This deck carries the steered drive unit of an autonomous stacker. Positions are x (right), y (rearward) from the steering axis, in mm.

- Bay between welded walls: x -219 to 265, y -177 to 165.
- Six supports below, for M10 screws: (-199, -20), (-199, 115), (245, -100), (245, 115), (0, -157), (0, 145).
- Below, on the axis: slewing bearing, 240 outside, eight M8 on a 216 circle from 22.5°.
- Above, on the axis: traction motor, pilot 110, four M8 on a 178 circle from 45°.
- Above: steering gearmotor at (165, 0), four M6 on a 104 circle from 45°; encoder at (-133.5, 97), three M6 on an 82 circle from 144°. Pilots 65. Their pinions mesh with the bearing's gear.
- Scanner below, two M6 from above with flush heads: (-173, -98), (-138, -133). Its lead passes at (-197, -115).
- Cover frame above: M6 at (150, -150) and (240, -150).
- Loads: 6 kN upward, 2.6 kN horizontal.
- 300 a year, indoors.

Gear mesh decides this part. Bearing, motor and both pinion drives must keep their centres, and welding would pull them. So the deck is a loose S355 plate, screwed to its six supports and never welded.

It is laser-cut from 15 mm plate with stock left in the bores, then drilled and tapped. The bearing's register, 240 mm wide and 2 mm deep, and the three pilot bores are milled in one set-up. That ties the 165 mm gear centres to one machine position.

The outline is 480 x 338 mm, 2 mm clear of each wall, so the deck still fits if welding has pulled the bay a little. The support holes are 12 mm for M10 screws, for the same reason. Between the register and the pilot bores of gearmotor and encoder 12.5 mm of plate remains. The scanner's screws are countersunk, so their heads lie flush.

The model, in build123d:

```python
"""Drive deck.

x runs to the right from the truck's middle, y rearward from its nose, z up from the deck's underside; the steering axis stands at DRIVE_AT.
"""

import math
from build123d import *

CLEAR = {3: 3.4, 4: 4.5, 5: 5.5, 6: 6.6, 8: 9, 10: 11, 12: 13.5}
EDGE_BREAK = 0.25  # on the cut edges that a hand meets
HALF_WIDTH = 425
CORNER_R = 30
SHEET = 3
MAST_FRONT = 360
BULKHEAD_T = 5
WALL_Y = MAST_FRONT - BULKHEAD_T
DECK_T = 15
NOSE_T = 10
SIDE_T = 8
RIB_T = 10
RIB_X = 75
FRAME_X = HALF_WIDTH - SHEET
ACCESS_D = 20
FRAME_HOLES, TOOLING_HOLES = [(-45, 40), (45, 40)], [(-395, 335), (50, 335), (0, 90), (-300, 40)]
DRIVE_BAY = (SIDE_T - FRAME_X, RIB_X - RIB_T / 2, SHEET + NOSE_T, WALL_Y)  # the drive deck is machined loose, and screwed onto six pads between these walls
DECK_GAP = 2
DECK_PAD = 40
DECK_HOLE_D = 12
DRIVE_AT = (-195, 190)
SLEW_D = 240
SLEW_RECESS = 2
MOTOR_PILOT_D = 110
MODULE = 2.5
RING_TEETH = 110
PINION_TEETH = 22
GEAR_CENTRES = MODULE * (RING_TEETH + PINION_TEETH) / 2
ENCODER_ANGLE = 144
REDUCER_PILOT_D = 65
SCANNER_AT = (368, 57)
SCANNER_WAY = (392, 75)
SCANNER_DECK_HOLES = [(-25, 25), (25, 25)]
CENTRE = ((0, 0),)


def sin(angle):
    return math.sin(math.radians(angle))


def cos(angle):
    return math.cos(math.radians(angle))


def circle_of(radius, count, start=0, centre=(0, 0)):
    return [(centre[0] + radius * cos(start + k * 360 / count), centre[1] + radius * sin(start + k * 360 / count)) for k in range(count)]


def shifted(points, by):
    return [(u + by[0], v + by[1]) for u, v in points]


def both_sides(points):
    """The points of the right half, then their mirror images on the way back."""
    return [*points, *[(-p[0], *p[1:]) for p in reversed(points)]]


def level(z=0):
    return Plane.XY.offset(z)


def outline(plane, corners):
    """A polygon; a third number rounds that corner."""
    with BuildSketch(plane) as sketch:
        with BuildLine():
            Polyline([c[:2] for c in corners], close=True)
        make_face()
        for u, v, radius in (c for c in corners if len(c) == 3):
            fillet(sketch.vertices().sort_by_distance((u, v, 0))[0], radius)
    return sketch.sketch


def discs(plane, d, points=CENTRE):
    with BuildSketch(plane) as sketch:
        with Locations(*points):
            Circle(d / 2)
    return sketch.sketch


def drill(plane, d, depth, points=CENTRE):
    """Holes from the plane into the work behind it; a negative depth goes the other way."""
    extrude(discs(plane, d, points), -depth, mode=Mode.SUBTRACT)


def seats(plane, points=CENTRE, flip=False):
    """Places on a plane for screws and fittings, heads on the side that it faces."""
    return [plane.location * Pos(u, v) * Rot(180 * flip, 0, 0) for u, v in points]


def countersink(places, d, depth):
    """Holes for ISO 10642 screws."""
    with Locations(*places):
        CounterSinkHole(CLEAR[d] / 2, 1.12 * d, depth, 90)


def sharp_edges(part, inside=False):
    """The edges at which two faces meet in a ridge, or inside, in a notch."""
    faces = [(face, set(face.edges())) for face in part.faces()]

    def sharp(edge):
        normals = [face.normal_at(edge @ 0.5) for face, rim in faces if edge in rim]
        step = normals[0] - normals[-1]
        return step.length > 0.5 and part.is_inside(edge @ 0.5 + step * 0.05) == inside

    return part.edges().filter_by(sharp)


def break_edges(piece, size):
    """Chamfers a piece's cut edges, but for its round holes; with no size it stays the blank as cut."""
    if size:
        chamfer([edge for edge in sharp_edges(piece.part) if not edge.is_closed], size)


SLEW_OUTER_HOLES = circle_of(108, 8, 22.5)
MOTOR_HOLES = circle_of(89, 4, 45)
REDUCER_AT, ENCODER_AT = (circle_of(GEAR_CENTRES, 1, angle, DRIVE_AT)[0] for angle in (0, ENCODER_ANGLE))
REDUCER_HOLES = circle_of(52, 4, 45)
ENCODER_HOLES = circle_of(41, 3, 144)
SCANNERS = [Pos(hand * SCANNER_AT[0], SCANNER_AT[1]) * Rot(0, 0, hand * 45) for hand in (-1, 1)]
SCANNER_HANGERS = [tuple((place * Pos(u, v)).position)[:2] for place in SCANNERS for u, v in SCANNER_DECK_HOLES]
DECK_HOLES = [*[(DRIVE_BAY[0] + DECK_PAD / 2, y) for y in (170, 305)], *[(DRIVE_BAY[1] - DECK_PAD / 2, y) for y in (90, 305)],
              (DRIVE_AT[0], DRIVE_BAY[2] + DECK_PAD / 2), (DRIVE_AT[0], DRIVE_BAY[3] - DECK_PAD / 2)]


def drive_deck_outline():
    left, right, nose, rear = (wall + inward * DECK_GAP for wall, inward in zip(DRIVE_BAY, (1, -1, 1, -1)))
    return outline(level(), [(left, nose, CORNER_R), (right, nose, 10), (right, rear, 10), (left, rear, 10)])


edge = EDGE_BREAK

top = level(DECK_T)
with BuildPart() as deck:
    extrude(drive_deck_outline(), DECK_T)
    drill(level(), SLEW_D, -SLEW_RECESS, [DRIVE_AT])
    drill(top, MOTOR_PILOT_D, DECK_T, [DRIVE_AT])
    drill(top, REDUCER_PILOT_D, DECK_T, [REDUCER_AT, ENCODER_AT])
    drill(top, CLEAR[8], DECK_T, shifted(SLEW_OUTER_HOLES, DRIVE_AT))
    drill(top, 8, DECK_T, shifted(MOTOR_HOLES, DRIVE_AT))
    drill(top, 6, DECK_T, shifted(REDUCER_HOLES, REDUCER_AT) + shifted(ENCODER_HOLES, ENCODER_AT) + FRAME_HOLES)
    drill(top, CLEAR[6], DECK_T, TOOLING_HOLES)
    drill(top, DECK_HOLE_D, DECK_T, DECK_HOLES)
    countersink(seats(top, SCANNER_HANGERS[:2]), 6, DECK_T)
    drill(top, ACCESS_D, DECK_T, both_sides([SCANNER_WAY])[1:])
    break_edges(deck, edge)

result = deck.part
```
